A swinging hook catches pallets on a vehicle's deck. Your part is the housing in which the hook's axle turns; it is joined to the deck's steel platform.

The axle's axis lies 30 mm above the platform. Along it, from the gearmotor's face, a steel plate with a 41 mm hole for the axle ends at 6 mm and the axle's collar, 48 mm in diameter, begins at 76.5 mm. A steel rib's face stands upright 30 mm to one side of the axis. Rollers pass over the housing with their undersides 70 mm above the platform.

The axle is 40 mm thick and runs in two wrapped bushes, 44 mm outside and 20 mm long. A caught pallet pushes with 5.5 kN parallel to the axis, 197 mm away from it, and the collar presses that thrust on to your part's end. The bushes must be in line to a few hundredths. 80 a year.

The push tilts the axle with 5.5 kN x 197 mm = 1.08 kNm, so the bushes should be as far apart as the room allows. At 70 mm long the housing fills the space between plate and collar, less 0.5 mm of play. The bushes' middles are then 50 mm apart and carry about 22 kN each, or 27 MPa over 40 x 20 mm.

An outside diameter of 60 mm makes the housing touch both platform and rib, where it is welded, and leaves 10 mm under the rollers. The wall round the bushes is 8 mm. The end face also takes the collar's thrust.

It is turned from S355 bar, which welds well, with a bore left small. Welding would distort a finished bore, so the 44 mm is bored on a portal mill afterwards, only as far as the plate, whose hole is smaller. The 0.8 mm chamfer at the collar's end leads both bushes in. The one at the plate is turned beforehand, to its full 45.6 mm, and gives the boring tool its run-out.

The part in CadQuery (millimetres):

```python
"""Stop housing. Z runs along the axle's axis toward the collar, from the plate, 6 mm from the gearmotor's face."""

import cadquery as cq

runner_edge = 0.8
stop_bore = 44
stop_housing_d = 60
stop_housing_l = 70


def sleeve(bore, d, length, edge):
    return (
        cq.Workplane("XY")
        .circle(d / 2)
        .circle(bore / 2)
        .extrude(length)
        .faces("<Z or >Z")
        .edges()
        .chamfer(edge)
    )


def make_stop_housing():
    return sleeve(stop_bore, stop_housing_d, stop_housing_l, runner_edge)


result = make_stop_housing()
```
